Under the rear of a robot vacuum trails a washable wiping pad, and this is the layer that carries its soft pile and holds it to the robot. From the pad's centre, the robot offers a flat platform 110 mm wide and 48 mm long, with two hook strips, 100 × 16 mm, across it at 13 mm ahead and 13 mm behind; matching loop strips are sewn to this layer's top, and pile of 111 × 50 mm to its underside. Roller mounts leave 139 mm between them, the pad gets damp, is peeled off by hand and machine washed, and 60,000 are needed a year.

The platform is already flat and stiff, so the backing needn't be. It is knitted cloth, 1.5 mm thick, which takes stitches well, bends as it is peeled off and can be machine washed. It is die-cut flat, with no shaping.

It measures 116 × 55 mm. That leaves a hem of 2.5 mm round the pile for the seam. It also stands 3 to 3.5 mm out past the platform on every side, so there is an edge to take hold of when the pad is peeled off. At that width it stays more than 11 mm clear of the roller mounts on each side.

The corners are rounded by 4 mm, as square ones would curl and catch first. The outline is the same both ways round, so the user can't put the pad on the wrong way.

The model, in build123d:

```python
"""Pad backing."""

from build123d import *

DRAFT = 1
PAD_L = 116
PAD_W = 55
PAD_ROUND = 4
BACKING = 1.5


def oblong(length, width, corner=0, at=(0, 0)):
    with BuildSketch() as outline:
        with Locations(at):
            RectangleRounded(length, width, corner) if corner else Rectangle(length, width)
    return outline.sketch


def drafted(outline, height, draft):
    """An outline extruded up or down from z = 0, with its sides drafted."""
    body = extrude(outline, height, dir=(0, 0, 1), mode=Mode.PRIVATE)
    if not draft:
        return body
    sides = body.faces().filter_by(lambda face: abs(face.normal_at().Z) < 0.5)
    return body.solid().draft(sides, Plane.XY if height > 0 else -Plane.XY, draft)


def prism(outline, root, tip, draft=DRAFT, mode=Mode.ADD):
    """An outline extruded from the height root to the height tip; it narrows by the draft on the way."""
    add(Pos(0, 0, root) * drafted(outline, tip - root, draft), mode=mode)


with BuildPart() as backing:
    prism(oblong(PAD_L, PAD_W, PAD_ROUND), 0, BACKING, 0)

result = backing.part
```
